- Runs inside a toy robot's hollow leg and keeps foot and pelvis parallel as the leg leans back 85°.
- Datum: the lower pin's axis, y rearward, z up, x = 0 in the leg's middle.
- Lower pin: 3 mm, between plates 4.6 mm apart. Upper pin: 4 mm, at z = 85; it comes from one side with a 2 mm point, after the leg is closed.
- Load: 100 N along the line of the pins, push or pull.
- Screw wells of 8.4 mm diameter stand at (y, z) = (-15.1, 51.4) and (4.9, 67.9) with the leg upright. As the leg leans back, the link moves 15 mm up against them, on an arc that takes it 3 mm rearward halfway and back again; in a step it also moves 1 mm down and 1 mm forward.
- The ankle's pivot, 8.4 mm across, crosses the leg at (-8.1, 7.4), and the hip's hub at (-8.1, 92.4). The hub is 10.85 mm across in the leg's middle, and 13 mm on the inner side from 4.6 mm off the middle. At the knee, z = 44, the leg's back wall stands only 1 mm behind the line of the pins.
- A slot in the back of the shin, 14.4 mm wide, ends at z = 25.6. Wires behind the link shouldn't show through it.
- One piece for either leg: 120,000 a year.

A straight bar between the pins would run into the rear screw well, so the link bows forward between the two. At mid-height its middle lies 6 mm off the line of force, and bending governs: 100 x 6 = 600 N mm.

There I use an I-section, 6.7 mm deep and 7 mm wide, with a 2.4 mm web. Bending and direct load together come to about 16 MPa, little for glass-filled PA6. Along the bow, the grooves also keep the moulded sections near 2 mm. Below and above them the link is solid, up to 6.5 x 7 mm, and voids may form in its core; at under 10 MPa they do little harm there.

The lower eye is 4.2 mm wide and has a 3.1 mm bore. The upper one is 10.6 mm wide with a 4.1 mm bore, and opens to a 7 mm funnel on each side. The pin's point finds the funnel blind, from the left or the right, because the link is symmetrical.

Behind the shin's slot, a plate 13 mm wide and 1.7 mm thick hides the wires while the robot stands, but for a slit of 0.7 mm on each side. As the leg leans back, the plate rises almost out of the slot, which then faces the foot below.

At the full 85° the hip's hub comes close to the slanted front edge below the upper eye. If that edge rose from z = 72 to 76.4, it would overlap the hub by 0.04 mm. So it ends at z = 75.2, which leaves a gap of 0.37 mm and a neck 4.6 mm deep. The neck lies almost on the line of the pins, and 100 N gives only about 4 MPa there.

CAD program (FreeCAD, mm):

```python
"""Leg link. Keeps the sole flat; its broad web darkens the slot in the shin. In the loose leg it lies forward against the hip's hub,
where the funnel of its upper eye catches the upper pin's point.
Drawn in the robot's coordinates: the lower pin's axis, the brief's datum, lies at y = 6.11, z = 44.57."""

import math
import FreeCAD as App
import Part
from FreeCAD import Vector


def polar(centre, radius, angle):
    return centre[0] + radius * math.cos(math.radians(angle)), centre[1] + radius * math.sin(math.radians(angle))


def oblong(a0, a1, b0, b1):
    return [(a0, b0), (a1, b0), (a1, b1), (a0, b1)]


ANKLE, HIP = (-2, 52), (-2, 137)
FOLD = 85  # degrees at ankles, hips and waist
RIB = 1.2
DRAFT = 1.2
CORE_DRAFT = 0.7
FIT = 0.1
LEG_CRANK = 11  # the leg links make a parallelogram with the legs
ANKLE_PIN, HIP_PIN = polar(ANKLE, LEG_CRANK, -FOLD / 2), polar(HIP, LEG_CRANK, -FOLD / 2)
SLOT_HALF = 7.2
LINK_HALF, LINK_FLANGE, LINK_HUB, LINK_PIN = 2, 3.5, 5.3, 3
HIP_PIN_D = 4
LEG_LINK = [(3.7, 44.6), (8.5, 44.6), (7.8, 54), (6.6, 60), (6.6, 70), (1, 70), (2.2, 60), (3.3, 54)]
LINK_BOW = [(6.6, 66), (6.6, 70), (3.5, 81), (3.4, 105), (4.1, 109.5), (7, 115), (9, 121), (9, 128),
            (3.8, 128), (3.8, 119.8), (0.6, 116.5), (-3.3, 108), (-3.3, 80), (1, 66)]  # round the knee, the screws and, at full lean, the hip's hub
LINK_GROOVE = [(3.8, 72), (1.7, 80.7), (1.6, 105.2), (2.4, 110), (5.2, 115.8), (5.6, 118.5), (2.1, 115.6), (-1.5, 107.6), (-1.5, 80.3), (1.1, 72)]
X = Vector(1, 0, 0)


def normals(points):
    """The inward normal of each side of an outline."""
    sides = list(zip(points, points[1:] + points[:1]))
    turn = math.copysign(1, sum(p[0] * q[1] - q[0] * p[1] for p, q in sides))
    return [Vector(p[1] - q[1], q[0] - p[0], 0).normalize() * turn for p, q in sides]


def inset(points, by):
    """An outline moved inward."""
    ways, out = normals(points), []
    for k, p in enumerate(points):
        mean = (ways[k - 1] + ways[k]) * 0.5
        move = mean * (by / mean.dot(mean))
        out.append((p[0] + move.x, p[1] + move.y))
    return out


def prism(points, root, tip, draft=DRAFT):
    """An outline drawn from root to tip, narrowing by the draft."""
    narrowed = inset(points, abs(tip - root) * math.tan(math.radians(draft)))
    wires = [Part.makePolygon([Vector(h, a, b) for a, b in outline + outline[:1]])
             for h, outline in ((root, points), (tip, narrowed))]
    return Part.makeLoft(wires, True, True)


def drafted(d, length, draft=CORE_DRAFT):
    return d + 2 * abs(length) * math.tan(math.radians(draft))


def post(centre, d, tip, root):
    """A boss of diameter d at its tip, with draft."""
    return Part.makeCone(drafted(d, root - tip) / 2, d / 2, tip - root, Vector(root, *centre), X)


def pin(centre, d, start, end):
    return Part.makeCylinder(d / 2, end - start, Vector(start, *centre), X)


link = prism(LEG_LINK, 0, LINK_HALF).multiFuse([
    prism(LINK_BOW, 0, LINK_FLANGE),
    post(ANKLE_PIN, 6.8, LINK_HALF + 0.1, 0),
    post(HIP_PIN, 8, LINK_HUB, 0),
]).removeSplitter()
link = link.fuse(prism(oblong(4.4, 6.1, 52, 69), 0, SLOT_HALF - 0.7)).removeSplitter()
link = link.cut(prism(LINK_GROOVE, LINK_FLANGE + 0.1, RIB))
link = link.cut(pin(ANKLE_PIN, LINK_PIN + FIT, -1, 3))
link = link.cut(pin(HIP_PIN, HIP_PIN_D + FIT, 0, LINK_HUB - 2))
link = link.cut(Part.makeCone((HIP_PIN_D + FIT) / 2, 7 / 2, 2.1, Vector(LINK_HUB - 2, *HIP_PIN), X))
link = link.removeSplitter()

result = link.fuse(link.mirror(Vector(0, 0, 0), X)).removeSplitter()
Part.show(result)
```
